- Metal cheek on the left of a corkscrew's handle, at the head, where a channel-shaped lever straddles the handle and turns.
- Datum: the lever's pivot; x to the handle's back, y to its head.
- Underneath: a flat 304 stainless liner. Front edge from (-5.6, 0) to (-4.7, -13.5); the back edge reaches x = 11.9 at y = -13.5, where a grip scale begins.
- The lever's 3 mm rivet passes through at the datum. A dimple 5.2 mm across rubs around it, 2.8 mm above the liner, and its friction holds the lever.
- The lever's web, with its bends, sweeps round the head 6.8 mm from the pivot.
- Fully open, the web's end lies behind the pivot on a line 3 mm headward of it, rising 18 degrees toward the back. The liners take that stop, not this piece.
- Rivet load: 330 N in use, shared with the liners.
- Wet use. Yearly need: 100,000.

The rubbing face comes first. It has to be flat wherever the dimple bears, 2.6 mm out from the pivot. I round the front edge by 2.2 mm for the hand, and the flat still reaches 3.4 mm from the pivot on that side.

The head is a 5.8 mm radius about the rivet, well inside the web's sweep. Its rim stays square, since the lever covers it. Behind the pivot, the shoulder ends 1.2 mm short of the open web, so the liners meet the web first and this piece and its welds are spared the blow.

The rivet hole is 3.1 mm, which leaves 0.1 mm of play. The joint to the scale is a straight, square edge.

With its curved outline, flat back and rounded edges, the shape suits metal injection moulding, and 100,000 a year pays for the mould. I choose 304 stainless because it doesn't rust and spot welds to the liner.

The model, in OpenSCAD:

```openscad
// Left head bolster, drawn as a right one and mirrored at the end.
//
// The result has its origin on the rivet, at the liner's face: x toward the handle's front, y toward its head, z outward.

$fn = 96;

// the head end of the handle, down to past the seam
HANDLE = [[-6.2, 8], [-3.4, -31.5], [14.15, -40], [13.9, -21.5], [6.6, 8]];
BACK_R = 100;
HEAD_SEAM = -13.5;
EDGE_R = 2.2;
HEAD_R = 5.8;  // the round of the head inside the lever
BOLSTER_DROP = 1.2;
SIDE_T = 2.8;
RIVET_D = 3;
PIN_PLAY = 0.1;
LEVER_POSE = 18;
WEB_END = 3;

EPS = 0.01;
ARC_STEPS = 24;

// Room for the lever's web to swing round the head. Its straight side ends short of the open web by the drop.
module head_relief(drop) {
    translate([0, 0, -EPS])
        linear_extrude(SIDE_T + 2 * EPS)
            difference() {
                rotate(LEVER_POSE)
                    polygon([[0, WEB_END - drop], [15, WEB_END - drop], [15, 15], [-15, 15], [-15, 3], [0, 0]]);
                circle(HEAD_R);
            }
}

function unit(v) = v / norm(v);

// Arc of radius r that rounds the convex corner b between a and c, counterclockwise.
function corner_arc(a, b, c, r) =
    let (
        u = unit(a - b),
        v = unit(c - b),
        half = acos(u * v) / 2,
        inward = unit(u + v),
        centre = b + inward * r / sin(half),
        middle = atan2(-inward[1], -inward[0])
    )
    [for (i = [0 : ARC_STEPS])
        let (angle = middle + (90 - half) * (2 * i / ARC_STEPS - 1))
        centre + r * [cos(angle), sin(angle)]];

// The long edges run on past the head, which keeps the end clear of the rounding.
module handle_outline() {
    polygon(concat(
        [HANDLE[0] + 0.1 * (HANDLE[0] - HANDLE[1]), HANDLE[1], HANDLE[2]],
        corner_arc(HANDLE[2], HANDLE[3], HANDLE[4], BACK_R),
        [HANDLE[4] + 0.1 * (HANDLE[4] - HANDLE[3])]
    ));
}

module handle_side() {
    // the two long edges of the outer face
    hull()
        for (i = [0 : ARC_STEPS]) {
            angle = 90 * i / ARC_STEPS;
            linear_extrude(SIDE_T - EDGE_R * (1 - sin(angle)))
                offset(delta = -EDGE_R * (1 - cos(angle)))
                    handle_outline();
        }
}

module make_right_head_bolster() {
    difference() {
        handle_side();
        // below the seam
        translate([0, HEAD_SEAM - 20, 0])
            cube([40, 40, 4 * SIDE_T], center = true);
        head_relief(BOLSTER_DROP);
        translate([0, 0, -EPS])
            cylinder(d = RIVET_D + PIN_PLAY, h = SIDE_T + 2 * EPS);
    }
}

mirror([1, 0, 0])
    make_right_head_bolster();
```
